The outer side walls of an air shower are 1 mm stainless sheet with a brushed face that customers see. Behind them stands air at 375 Pa, which bulges them. A stiffener is wanted for the inside.

- Each wall field is 926 mm high and 480 to 528 mm wide between its seams. Two stiffeners cross it horizontally, 155 mm above and below its middle.
- So each one backs a strip of wall about 309 mm high.
- A filter box stands 17 mm behind the sheet's inner face.
- The outer face must show no mark of the fixing.
- Clean air passes over the part on its way to the chamber.
- It should bend by less than 0.5 mm under the air's pressure.
- 3600 a year.

The load is 375 Pa x 309 mm = 0.116 N/mm, and only 17 mm of depth is free. A hat section uses that depth well: 14 mm high with a 32 mm crown, in 0.8 mm stainless 304, laser-cut and folded. It leaves 3 mm to the filter box.

Taken as a beam on its ends, with I about 2300 mm⁴, it bends by 5 x 0.116 x 460⁴ / (384 x 200 000 x 2300) = 0.15 mm.

Spot welds would show on the brushed face, so the part is made for bonding. Its two feet reach 14 mm beyond the crown on either side and give the adhesive some 12 000 mm². The whole air load on the strip is only 53 N.

The length of 460 mm fits the narrowest field with about 10 mm free at each end, so one length serves every field.

The part in FreeCAD (millimetres):

```python
"""Wall stiffener."""

import math

import FreeCAD as App
import Part
from FreeCAD import Vector

T = 1
SEAM = 15
HAT_W, HAT_H, HAT_FOOT, HAT_T = 32, SEAM - T, 14, 0.8  # section of the hat stiffeners
WALL_HAT_L = 460


def folded(points, t, r):
    """Section of a folded or spun sheet. The points run along one face, the metal lies to their left; r is the inside radius."""
    face = [Vector(0, y, z) for y, z in points]
    ways = [(b - a).normalize() for a, b in zip(face, face[1:])]
    lefts = [Vector(0, -w.z, w.y) for w in ways]
    back = [p + (a + b) * (t / (1 + a.dot(b))) for p, a, b in zip(face, lefts[:1] + lefts, lefts + lefts[-1:])]

    # radii of the bends on both faces, the ends stay sharp
    left_turns = [a.cross(b).x > 0 for a, b in zip(ways, ways[1:])]
    face_radii = [0] + [r + t if left else r for left in left_turns] + [0]
    back_radii = [0] + [r if left else r + t for left in left_turns] + [0]

    outline = face + back[::-1]
    radii = face_radii + back_radii[::-1]
    corners = []  # start, middle and end of the arc at each corner
    for k, (p, radius) in enumerate(zip(outline, radii)):
        u = (outline[k - 1] - p).normalize()
        v = (outline[(k + 1) % len(outline)] - p).normalize()
        half = u.getAngle(v) / 2
        setback = radius / math.tan(half)
        middle = p + (u + v).normalize() * (radius / math.sin(half) - radius)
        corners.append((p + u * setback, middle, p + v * setback))

    edges = []
    for k, (start, middle, end) in enumerate(corners):
        edges.append(Part.LineSegment(corners[k - 1][2], start).toShape())
        if radii[k]:
            edges.append(Part.Arc(start, middle, end).toShape())
    return Part.Face(Part.Wire(edges))


length = WALL_HAT_L

leg = [(HAT_W / 2 - HAT_T, HAT_H - HAT_T), (HAT_W / 2 - HAT_T, 0), (HAT_W / 2 + HAT_FOOT, 0)]
section = folded([(-y, z) for y, z in leg[::-1]] + leg, HAT_T, T)
part = section.translated(Vector(-length / 2, 0, 0)).extrude(Vector(length, 0, 0))

result = part
Part.show(result)
```
